The end position of a pneumatic slide is set by this screw, which a hardened steel pad with a 10.6 mm flat meets on every double stroke and then presses with up to 766 N. It sits in an M12 x 1 thread through an 18 mm cap, stands up to 6 mm out, must be adjustable outward by another 20 mm, and is locked by a 4 mm nut behind the cap. It also holds an M8 x 1 proximity switch, threaded for 68 mm from its sensing face and secured by its own 4 mm nut; the switch sees the pad from 1.5 mm and must never be struck. We need 600 a year for dry indoor use.

A hollow screw lets stop and switch share one place. It is turned from 16MnCr5, because the nose must be hard while the thread stays tough; the nose is case hardened and ground, and the screw is nickel plated.

The nose is 10.7 mm across and has no thread, so it passes through the cap's thread. Its striking ring, 8.4 to 10.5 mm, lies wholly on the pad and has 31 mm²: 766 / 31 = 25 MPa.

The screw is 64 mm long. With the switch 0.5 mm behind the nose, 4.5 mm of switch thread stand out at the back for its nut. An 8.2 mm bore clears the switch, and only the last 14 mm are tapped.

Flats 10 mm across and 7 mm long take a spanner. At 6 mm out, 64 − 7 − 6 − 18 − 4 = 29 mm of adjustment remain.

The part in CadQuery (millimetres):

```python
"""Stop screw. z = 0 is the nose. The proximity switch is screwed in from behind."""

import math
import cadquery as cq

BREAK = 0.3
DRILL_POINT = 140
M8_FINE = (8, 1)
M12_FINE = (12, 1)
STOP_L = 64
NOSE_D, NOSE_L, NOSE_EDGE = 10.7, 3, 0.1  # the hardened nose has no thread
STOP_BORE, STOP_TAPPED, STOP_FLATS, STOP_FLATS_L, THREAD_CHAMFER = 8.2, 14, 10, 7, 0.7


def point_length(d):
    return d / 2 / math.tan(math.radians(DRILL_POINT / 2))


d = M12_FINE[0]
tapped = M8_FINE[0]
bore_end = STOP_TAPPED - STOP_L

# The section to revolve about z, through (diameter, z) corners
outside = [
    (NOSE_D - 2 * NOSE_EDGE, 0),
    (NOSE_D, -NOSE_EDGE),
    (NOSE_D, -NOSE_L),
    (d, -NOSE_L - THREAD_CHAMFER),
    (d, THREAD_CHAMFER - STOP_L),
    (d - 2 * THREAD_CHAMFER, -STOP_L),
]
inside = [
    (tapped + 2 * BREAK, -STOP_L),
    (tapped, BREAK - STOP_L),
    (tapped, bore_end - point_length(STOP_BORE - tapped)),
    (STOP_BORE, bore_end),
    (STOP_BORE, -NOSE_EDGE),
    (STOP_BORE + 2 * NOSE_EDGE, 0),
]
screw = (
    cq.Workplane("XZ")
    .polyline([(dia / 2, z) for dia, z in outside + inside])
    .close()
    .revolve(360, (0, 0, 0), (0, 1, 0))
)

flats = (
    cq.Workplane("XY", origin=(0, 0, -STOP_L))
    .rarray(STOP_FLATS + d, 1, 2, 1)
    .rect(d, d)
    .extrude(STOP_FLATS_L)
)

result = screw.cut(flats)
```
